Inside each padded underarm support of a patient lift there must be something stiff. We need 2,000 a year, and one shape has to serve left and right.

The foam padding is L-shaped, and its two centre lines meet at the datum. One limb runs 368 mm back under the armpit, 126 mm high. The other rises 166 mm in front of the shoulder, at 109.5 degrees to the first, and is 111 mm deep. Both are 100 mm wide.

A 4 mm steel gusset, through which the support is bolted to the machine, is welded flat to the side that faces the other arm. It reaches 78 mm along the armpit limb. A user's half weight, 590 N, may press down 250 mm along that limb, and in a slip all 1,177 N may come on one side. Nobody should feel the steel through the foam.

The padding is an L, so one tube with one bend follows it. I take 28 x 2 mm mild steel tube with a bend of 60 mm radius on the centre line. The piece is symmetric about its own plane, so the same one serves both sides.

The weak place is the gusset's edge, 172 mm from the load. There 590 N makes 101 N m, and 101,000 / 992 = 102 MPa. The whole weight on one arm doubles that to 204 MPa, still below the 235 MPa of S235.

The legs are 342 and 140 mm long from the corner, so each ends 26 mm inside the foam's tip. Sideways the tube leaves 36 mm of foam, and 49 mm above it under the armpit, which is what keeps the user off the steel.

The tube is zinc plated after the gusset is welded on, before the foam is moulded round it.

The model, in FreeCAD:

```python
"""Arm core, drawn lying in the XY plane: its centre lines meet at the origin, X runs back along the armpit limb, and Y is up."""

import math

import FreeCAD as App
import Part
from FreeCAD import Vector

leg_d = 28
leg_wall = 2
leg_bend = 60
bolster_l = 368
upright_l = 166
upright_angle = 109.5
core_inset = 26


def swung(length, angle):
    a = math.radians(angle)
    return Vector(length * math.cos(a), length * math.sin(a), 0)


def bent_line(points, radius):
    """A tube's centre line through its corner points."""
    start, corner, end = points
    u = (start - corner).normalize()
    v = (end - corner).normalize()
    bisector = (u + v).normalize()
    half = u.getAngle(v) / 2
    setback = radius / math.tan(half)
    bend_start = corner + u * setback
    bend_mid = corner + bisector * (radius / math.sin(half) - radius)
    bend_end = corner + v * setback
    return Part.Wire([
        Part.LineSegment(start, bend_start).toShape(),
        Part.Arc(bend_start, bend_mid, bend_end).toShape(),
        Part.LineSegment(bend_end, end).toShape(),
    ])


def bent_tube(points, radius, d, tube_wall):
    path = bent_line(points, radius)

    def rod(r):
        profile = Part.Wire(Part.Circle(points[0], points[1] - points[0], r).toShape())
        return path.makePipeShell([profile], True, False)

    return rod(d / 2).cut(rod(d / 2 - tube_wall))


core_line = [Vector(bolster_l - core_inset, 0, 0), Vector(0, 0, 0), swung(upright_l - core_inset, upright_angle)]

core = bent_tube(core_line, leg_bend, leg_d, leg_wall)

result = core
Part.show(result)
```
